- Steadies the long valve needle of a glue gun. The same piece serves in three places, so 1,200 are needed a year.
- Needle: hardened and ground, 3.96 mm in diameter, sliding 3 mm at each stroke and pushed endwise with up to 1,650 N, which tries to bow it.
- Seat: a 9 mm H7 hole with room for 6 mm of length, and a shoulder at its inner end. It must stay put without a fastener.
- Flow: thick glue in two places, oil in the third, must pass lengthwise. The gun's outlet is 1.6 mm, and the guide should throttle far less than that. Beyond the shoulder the bore is 8 mm in two places; in the third a ring with a 6 mm mouth stands there, 0.3 mm off.
- Temperature: up to 60 °C.

It has to bear on the needle and let glue past at once. Phosphor bronze runs well on a hardened needle, and the piece turns and reams from bar.

The bore is 4.02 mm, 0.06 mm over the needle while the guide is loose. Pressing it in closes the bore by up to 0.03 mm, which still leaves the needle 0.03 mm to slide in. Four slots 2 mm wide cross it and reach out to 7.2 mm, inside the 8 mm bore beyond. They open about 12 mm² beside the needle, six times the outlet's 2 mm²; about 8 mm² of that faces the ring's 6 mm mouth. Four lands, each about 1 mm wide, remain to carry the needle on all sides.

Outside, 9.03 mm gives a press fit of 0.03 mm, with a 0.3 mm chamfer at both ends to start it. The rim left outside the slots is 0.9 mm thick.

I part the blank off long, mill the slots blind while the end still ties the lands together, and then face that end away to open them.

CAD program (build123d, mm):

```python
"""Needle guide."""

from build123d import *

PRESS = 0.03  # on the shaft in a press fit, s6 in H7
LEAD_IN = 0.5
GUIDE_D = 9
GUIDE_L = 6
GUIDE_BORE = 4.02
FLUTE_W = 2
FLUTE_SPAN = 7.2
IN_FACE = (Align.CENTER, Align.CENTER, Align.MAX)
UP = (0, 0, 1)


def facing(way, at, turn=0):
    """A place whose z points along way."""
    return Location(Plane(at, x_dir=(0, 1, 0) if way[0] else (1, 0, 0), z_dir=way)) * Rot(0, 0, turn)


def holes(way, points, steps, mouth=0):
    """Stepped holes in the face that looks along way; mouth is their chamfer."""
    with Locations(*[facing(way, at) for at in points]):
        for d, depth in steps:
            Cylinder(d / 2, depth, align=IN_FACE, mode=Mode.SUBTRACT)
        if mouth:
            Cone(steps[0][0] / 2, steps[0][0] / 2 + mouth, mouth, align=IN_FACE, mode=Mode.SUBTRACT)


def half_section(points, plane=Plane.XZ):
    """The outline (radius, z) of a turned piece."""
    with BuildSketch(plane) as sketch:
        with BuildLine():
            Polyline(*points, close=True)
        make_face()
    return sketch.sketch


def plain_outside(r, length, lead=LEAD_IN):
    return [(r - lead, 0), (r, lead), (r, length - lead), (r - lead, length)]


GUIDE_OUTSIDE = plain_outside((GUIDE_D + PRESS) / 2, GUIDE_L, 0.3)

# Adhesive or oil passes by the four slots; a drift from the other end takes it out
with BuildPart() as part:
    revolve(half_section([(0, 0), *GUIDE_OUTSIDE, (0, GUIDE_L)]), Axis.Z)
    holes(UP, [(0, 0, GUIDE_L)], [(GUIDE_BORE, GUIDE_L)], 0.3)
    with BuildSketch():
        SlotOverall(FLUTE_SPAN, FLUTE_W)
        SlotOverall(FLUTE_SPAN, FLUTE_W, rotation=90)
    extrude(amount=GUIDE_L, mode=Mode.SUBTRACT)

result = part.part
```
